- Three of these per robot, 2,400 a year: one in each of two wheel rockers and one in the rear castor beam.
- Each lets a steel plate, 12 or 20 mm thick, swing a few degrees on a fixed 30 mm pin.
- Bearings: two flanged composite bushes, one from each end; 30 mm bore, 34 mm outside, 26 mm long including a 2 mm flange of 42 mm diameter.
- Tightest place: 95 mm between two chassis faces, for the boss, both flanges and a 1 mm shim.
- Load: up to 4 kN across the pin, acting as far as 38 mm from the boss's middle.
- Indoors, dusty, no greasing.

The load lies off to one side, so the bushes should stand as far apart as the room allows. From 95 mm I take 4 for the flanges and 1 for the shim, and keep 0.6 of play: the boss is 89.4 mm long. The bush seats are then 65 mm apart between centres. The outer one carries 4 × (32.7 + 38) / 65.4 = 4.3 kN, or about 6 MPa on 30 × 24 mm, which a dry composite bush bears easily.

I turn it from S235 tube, which welds well to the plates. The outside is 44 mm, so each end face backs the whole 42 mm flange, and the wall is 5 mm.

Welding distorts a wall like that. The 34 mm bore is finished right through after welding, which also keeps both seats in line. Chamfers of 1 mm lead the bushes in.

CAD program (CadQuery, mm):

```python
"""Pivot boss."""

import cadquery as cq

PIVOT_D = 30
BOSS_D, BOSS_L, BUSH_FLANGE = 44, 89.4, 2
BUSH_D = PIVOT_D + 2 * BUSH_FLANGE


boss = (
    cq.Workplane("XY")
    .circle(BOSS_D / 2)
    .circle(BUSH_D / 2)
    .extrude(BOSS_L)
    .faces("<Z or >Z")
    .edges()
    .chamfer(1)
)

result = boss
```
